The forearm of a robot turns on a hollow shaft, and this gear drives it. Positions run along the axis from the shaft's rear end face, positive toward the wrist.

- Shaft: 54 mm bore, 74.97 mm outside over its first 5 mm and 75 mm from there on, eight M5 threads on a 65 mm circle in its end.
- A shim pack begins at +5.5 mm, and on its wrist side lies a bearing's inner ring of 75 mm bore. The wheel must press on it.
- Pinion: 12 teeth, module 1.5, profile shift +0.4, 87 mm off the axis, from −19 to +1 mm.
- A separate drive shaft passes through. It has a 55 mm sealing land from −20 to −9 mm, for a 55 × 80 × 8 lip seal that this part holds.
- Room: 163 mm diameter up to +4 mm, and 105 mm from there on; fixed screw heads end at −22.8 mm.

Peak torque is 110 N m, both ways, in oil. 1,000 a year.

Four jobs share one piece: gear, clamp for the bearing, seat for the seal and joint to the shaft. The 87 mm centre distance gives 104 teeth with a shift of −0.4, and 157.8 mm over the tips. At 78 mm pitch radius, 110 N m is 1.4 kN on an 18 mm face.

A 4 mm web lies on the shaft's end and takes eight M5 screws of class 12.9. At about 10 kN each and 0.12 friction they hold 310 N m. In front of the web, a 75 mm register centres the wheel, and an 88 mm hub reaches 5.5 mm forward to press on the shims. Behind it, the screw heads have 6 mm of depth, and then comes the 80 mm seat for the seal.

The wheel is turned, drilled and hobbed from 16MnCr5, then case-hardened. Register, seal seat and the two faces that bear on shaft and shims are ground afterwards, because hardening moves them.

CAD program (CadQuery, mm):

```python
"""Axis 4 wheel, which turns the forearm. z runs toward the wrist from the wheel's rear face; the shaft's rear end face, the brief's 0, is at z = 18."""

import math
import cadquery as cq

LEAD_IN = 0.5
CLEAR = {5: 5.5}
WHEEL_4_CIRCLE = 65

# Teeth
module = 1.5
count = 104
shift = -0.4
end = 18
backlash = 0.11  # comes off this gear's teeth; a mesh has that of both its gears
tip = module * (count + 2 + 2 * shift)
root = tip - 4.5 * module

# Steps of (diameter, z where it ends)
boss_d, long = 88, 23.5
inside = ((80, 8), (76, 14), (57, 18), (75, 23.5))


def polar(r, degrees):
    return r * math.cos(math.radians(degrees)), r * math.sin(math.radians(degrees))


def tooth_half_angle(r):
    """Half the angle that an involute tooth of 20 degrees takes up at radius r."""
    pressure = math.radians(20)
    base = module * count / 2 * math.cos(pressure)
    lean = math.acos(min(1, base / r))
    return math.degrees((math.pi / 2 + 2 * shift * math.tan(pressure) - backlash / module) / count + math.tan(pressure) - pressure - math.tan(lean) + lean)


def toothed_rim():
    """The toothed disc; one tooth stands on +x."""
    radii = [root / 2, (root + tip) / 4, tip / 2]
    rim = cq.Workplane("XY").moveTo(*polar(radii[0], -360 / count + tooth_half_angle(radii[0])))
    for k in range(count):
        middle = 360 * k / count
        rise = [polar(r, middle - tooth_half_angle(r)) for r in radii]
        fall = [polar(r, middle + tooth_half_angle(r)) for r in reversed(radii)]
        rim = (
            rim.lineTo(*rise[0])
            .threePointArc(rise[1], rise[2])
            .lineTo(*fall[0])
            .threePointArc(fall[1], fall[2])
        )
    return rim.close().extrude(end)


boss = cq.Workplane("XY").circle(boss_d / 2).extrude(long).faces(">Z").edges().chamfer(LEAD_IN)

# Half section of the stepped bore, with a lead-in at each edge
(seal_d, seal_end), (seat_d, seat_end), (web_d, web_end), (front_d, front_end) = inside
bore = (
    cq.Workplane("XZ")
    .polyline([
        (0, 0),
        (seal_d / 2 + LEAD_IN, 0),
        (seal_d / 2, LEAD_IN),
        (seal_d / 2, seal_end),
        (seat_d / 2 + LEAD_IN, seal_end),
        (seat_d / 2, seal_end + LEAD_IN),
        (seat_d / 2, seat_end),
        (web_d / 2 + LEAD_IN, seat_end),
        (web_d / 2, seat_end + LEAD_IN),
        (web_d / 2, web_end - LEAD_IN),
        (web_d / 2 + LEAD_IN, web_end),
        (front_d / 2, web_end),
        (front_d / 2, front_end - LEAD_IN),
        (front_d / 2 + LEAD_IN, front_end),
        (0, front_end),
    ])
    .close()
    .revolve(360, (0, 0, 0), (0, 1, 0))
)

screws = (
    cq.Workplane("XY", origin=(0, 0, seat_end))
    .polarArray(WHEEL_4_CIRCLE / 2, 0, 360, 8)
    .circle(CLEAR[5] / 2)
    .extrude(5)
)

result = toothed_rim().union(boss).cut(bore).cut(screws)
```
